A gearmotor swings the wheel head of a grinding machine to and fro through a crank and a link. This is the crank, on the motor's upright shaft. Heights run from the shaft's upper end.

- Stroke: 30 mm, at 28 turns a minute.
- Shaft: 10 mm across, with a flat 4 mm from its axis along the top 20 mm.
- The link turns on a pin with a 10.03 mm shank. Its bearing lies on a 1 mm shim, level with the shaft's end, and is centred 5 mm above that end.
- Below, the motor's mounting plate lies 19.5 mm down. Screw heads stand on it from 42 mm outward.
- Torque is 6.5 N m, which is 433 N on the pin at mid-stroke, in both directions.
- A guard leaves a radius of 46 mm round the shaft.

We build 40 machines a year, with one crank each.

A 30 mm stroke puts the pin 15 mm from the shaft. With two 10 mm holes that leaves 15 - 10 = 5 mm of steel between them.

The crank is a plain disc, 56 mm across and 16 mm thick. A disc is quick to turn from C45 bar. Outside the pin's hole 8 mm of steel remains, and the rim stays well inside the screw heads. Below, 3.5 mm is left to the plate.

The pin is pressed in, 0.03 mm oversize. The load acts 5 mm above the disc and tilts the pin with 433 x 0.005 = 2.2 N m, which the thickness of the disc resists.

An M6 set screw bears on the shaft's flat from the side opposite the pin. It is 16 mm long and ends 8 mm inside the rim. Both 10 mm holes are reamed in one set-up, so that they stand parallel. The crank is blackened.

The part in build123d (millimetres):

```python
"""Crank. Its underside lies on z = 0; its top, at z = 16, is level with the shaft's upper end."""

from build123d import *

SWING = 15
CRANK_D = 56
CRANK_T = 16
CRANK_BORE = 10
RIGHT = (1, 0, 0)
LEFT = (-1, 0, 0)
UP = (0, 0, 1)
CUT = Mode.SUBTRACT


def facing(x, y, z, way):
    """A place whose z axis points along way; where that is level, its y axis points up."""
    across = Vector(UP).cross(Vector(way))
    return Plane(origin=(x, y, z), x_dir=across if across.length else RIGHT, z_dir=way).location


def boss(d, z0, z1, at=((0, 0),), mode=Mode.ADD):
    with Locations(*[(x, y, (z0 + z1) / 2) for x, y in at]):
        Cylinder(d / 2, abs(z1 - z0), mode=mode)


def bore(d, z0, z1, at=((0, 0),)):
    boss(d, z0, z1, at, CUT)


def drill(d, depth, mouths, out):
    """Holes into a face that looks along out."""
    with Locations(*[facing(*mouth, out) for mouth in mouths]):
        bore(d, 0, -depth)


with BuildPart() as crank:
    boss(CRANK_D, 0, CRANK_T)
    chamfer(crank.edges().filter_by(GeomType.CIRCLE), 1)
    bore(CRANK_BORE, 0, CRANK_T, [(0, 0), (SWING, 0)])
    drill(6, CRANK_D / 2, [(-CRANK_D / 2, 0, CRANK_T / 2)], LEFT)  # set screw, on the shaft's flat

result = crank.part
```
